A pool robot's pump needs a tube round its impeller that leads the water up to the outlet. Datum: the impeller's axis, with z 0 at the mounting faces.

- Mounting: four plastic bosses at x ±27, y ±35 mm, tops at z 0, for 3.5 mm screws.
- Water comes in from all sides, between z 0 and the flat top of the motor box at z −24.
- Impeller: 60 mm across, blades from z 3.7 to 18, 2,800 rpm. It must come out upward with the tube in place.
- The outlet above is 62 mm across and starts at z 61.
- About 19 m³/h passes.
- An 8.6 mm test finger from the side must not reach the blades.
- Chlorinated water up to 35 °C, with fine sand.
- 30,000 a year.

Tip clearance costs flow, so the bore follows the blades closely: about 1.1 mm of gap, from a radius of 31.2 mm near the foot to 30.6 mm at the top. The taper is the mould's draft, and the narrow end still lets the 60 mm impeller out. The foot flares to 33 mm to lead the water in. The neck stops 0.2 mm under the outlet.

Instead of a separate guard, 24 bars hang from the flange and end 0.5 mm above the motor box. They are 2.8 mm wide at the root, and no gap exceeds 7.5 mm. Between them about 3,400 mm² stays open, more than the bore's 3,020, so they don't choke the pump.

PP-GF30 takes up hardly any water, and the glass keeps the tube round. That matters with so small a gap. The flange is 3 mm thick, with an ear for each screw.

The part in FreeCAD (millimetres):

```python
"""Duct. Its flange stands on z = 0, with the bars below; its neck ends under the outlet."""

import math
import FreeCAD as App
import Part
from FreeCAD import Vector

DRAFT = 0.6
SLOPE = math.tan(math.radians(DRAFT))
WALL = 3
SKIN = 2.5
MID = 3.5  # thread-forming screws
CLEAR = {MID: 3.9}
OUTLET_D = 62
GRILLE_SEAT = 259.5
BOX_TOP = 172
DUCT_Z, DUCT_TOP, GUARD_BARS, DUCT_SCREWS = 196, GRILLE_SEAT - SKIN, 24, [(x, y) for x in (-27, 27) for y in (-35, 35)]
ORIGIN, AXIS = Vector(0, 0, 0), Vector(0, 0, 1)


def oblong(w, h, u=0, z=0, grow=0):
    """A closed wire at height z round a rectangle centred on x = u, moved outward by grow."""
    a, b = w / 2 + grow, h / 2 + grow
    return Part.makePolygon([Vector(u + i * a, j * b, z) for i, j in ((1, -1), (1, 1), (-1, 1), (-1, -1), (1, -1))])


def drafted(w, h, z0, z1, u=0):
    """The outline at z0, narrowing toward z1 by the draft."""
    return Part.makeLoft([oblong(w, h, u, z0), oblong(w, h, u, z1, -abs(z1 - z0) * SLOPE)], True, True)


def rod(d, z0, z1, spot=(0, 0)):
    return Part.makeCylinder(d / 2, z1 - z0, Vector(*spot, z0))


bore, top = OUTLET_D / 2, DUCT_TOP - DUCT_Z - 0.2
profile = [(bore + 2, 0), (bore + 0.2, 3), (bore - 0.4, top), (bore + 2, top), (bore + 2.8, WALL), (bore + 6.5, WALL), (bore + 6.5, 0)]
points = [Vector(x, 0, z) for x, z in profile]
duct = Part.Face(Part.makePolygon(points + points[:1])).revolve(ORIGIN, AXIS, 360)

ears, holes = [], []
for x, y in DUCT_SCREWS:
    reach = math.hypot(x, y) + 5
    ear = Part.makeBox(reach - bore - 4, 10, WALL, Vector(bore + 4, -5, 0))
    tips = [e for e in ear.Edges if e.CenterOfMass.x > reach - 0.1 and e.BoundBox.ZLength > WALL / 2]
    ears.append(ear.makeFillet(4.9, tips).rotated(ORIGIN, AXIS, math.degrees(math.atan2(y, x))))
    holes.append(rod(CLEAR[MID], 0, WALL, (x, y)))
duct = duct.multiFuse(ears).cut(holes).removeSplitter()

# finger guard round the inlet, with gaps under 7.5
bar = drafted(4, 2.8, 0, BOX_TOP - DUCT_Z + 0.5, bore + 4.2)
bars = [bar.rotated(ORIGIN, AXIS, (k + 0.5) * 360 / GUARD_BARS) for k in range(GUARD_BARS)]
duct = duct.multiFuse(bars)

result = duct
Part.show(result)
```
